Design the cover that shuts the electronics end of a small servo, holds its circuit board up and takes heat from the board's transistors. Measured from the seam and the middle of the 40.5 x 21 mm body, the case opening is 39.1 x 18.8 mm with corners cut by 5.2 and rounded to 3.2, and the board's underside lies 0.5 inside the case. A soft pad 1.5 thick and 16.6 wide, reaching from x = -18.2 to x = 11 with its two -x corners cut by 5.9, must have its top 0.2 outside the seam. M2 x 6 screws with Ø3.8 x 1.3 heads stand at (±18, ±8.25) and may not stick out. At the +x end a rubber grommet needs a passage 6.2 wide, starting 1.7 outside the seam; its flange, 1.4 thick and 7.6 wide, is centred on x = 18.3. There are 5.8 mm of room outside the seam. We build 3,000 a year.

Heat and thin walls point to aluminium, and 3,000 a year does not repay a casting tool, so the cover is milled from 6061-T6 plate, with a body 2.8 mm thick.

A lip 0.5 mm high enters the case with 0.04 mm of play a side. It centres the cover, and its top face carries the board's edge at the right height. Inside it a 37 x 17.2 mm pocket goes down to a 1.1 mm floor, which puts the top of the 1.5 mm pad 0.2 below the seam.

The grommet's notch and a 1.5 x 9.2 mm cross groove share that floor level. The groove traps the 1.4 mm flange, so a pull on the lead cannot draw the grommet out.

Each corner is cut back by 1.3 mm, the height of a screw head, which leaves 1.5 mm of metal under the head and a flush base.

CAD program (CadQuery, mm):

```python
"""Bottom cover. Its outer face is at z = 0 and the seam at z = 2.8; +z points into the case."""

import math
import cadquery as cq

CASE_L, CASE_W, CORNER_R = 40.5, 21, 1
COVER_H = 2.8
SCREW_X, SCREW_Y, SCREW_HOLE = 18, 8.25, 2.2
RECESS_X, RECESS_Y, RECESS_R = 18.75, 9, 4
COVER_RECESS, RECESS_BLEND = 1.3, 1
SEAM_BEVEL = 0.1
ROOM_L, ROOM_W, ROOM_CUT, ROOM_R = 39.1, 18.8, 5.2, 3.2
LIP_PLAY = 0.04
COVER_LIP_H = 0.5
LEAD_IN = 0.3
COVER_FLOOR, WELL_L, WELL_W, WELL_CUT = 1.1, 37, 17.2, 5.9
NOTCH_W = 6.2
GROOVE_X = 18.25
GROOVE_W = 1.5
GROOVE_L = 9.2
CORNERS = [(sx * SCREW_X, sy * SCREW_Y) for sx in (-1, 1) for sy in (-1, 1)]
RECESSES = [(sx * RECESS_X, sy * RECESS_Y) for sx in (-1, 1) for sy in (-1, 1)]


def octagon(length, width, cut, radius, z, height):
    return (
        cq.Workplane("XY", origin=(0, 0, z))
        .rect(length, width)
        .extrude(height)
        .edges("|Z")
        .chamfer(cut)
        .edges("|Z")
        .fillet(radius)
    )


def room(inset, z, height):
    """The outline that clears the four case screws."""
    return octagon(
        ROOM_L - 2 * inset,
        ROOM_W - 2 * inset,
        ROOM_CUT - inset * (2 - math.sqrt(2)),
        ROOM_R - inset,
        z,
        height,
    )


def well(z, height):
    """The pocket in the bottom cover."""
    return octagon(WELL_L, WELL_W, WELL_CUT, ROOM_R, z, height)


def sole(height):
    """The face that the servo stands on, between the four screw recesses."""
    recesses = cq.Workplane("XY").pushPoints(RECESSES).circle(RECESS_R).extrude(height)
    return (
        cq.Workplane("XY")
        .rect(CASE_L, CASE_W)
        .extrude(height)
        .cut(recesses)
        .edges("|Z")
        .edges("<X or >X or <Y or >Y")
        .fillet(RECESS_BLEND)
    )


plate = (
    cq.Workplane("XY", origin=(0, 0, COVER_RECESS))
    .rect(CASE_L, CASE_W)
    .extrude(COVER_H - COVER_RECESS)
    .edges("|Z")
    .fillet(CORNER_R)
    .faces(">Z")
    .edges()
    .chamfer(SEAM_BEVEL)
)

# The lip locates the cover and holds the board up
lip = room(LIP_PLAY, COVER_H, COVER_LIP_H).faces(">Z").edges().chamfer(LEAD_IN)

# Pocket, and the grommet's notch and groove
floor = cq.Workplane("XY", origin=(0, 0, COVER_FLOOR))
notch = floor.center(CASE_L / 2, 0).rect(NOTCH_W, NOTCH_W).extrude(COVER_H)
groove = floor.center(GROOVE_X, 0).slot2D(GROOVE_L, GROOVE_W, 90).extrude(COVER_H)

screw_holes = cq.Workplane("XY").pushPoints(CORNERS).circle(SCREW_HOLE / 2).extrude(COVER_H)

result = (
    sole(COVER_RECESS)
    .union(plate)
    .union(lip)
    .cut(well(COVER_FLOOR, COVER_H))
    .cut(notch)
    .cut(groove)
    .cut(screw_holes)
)
```
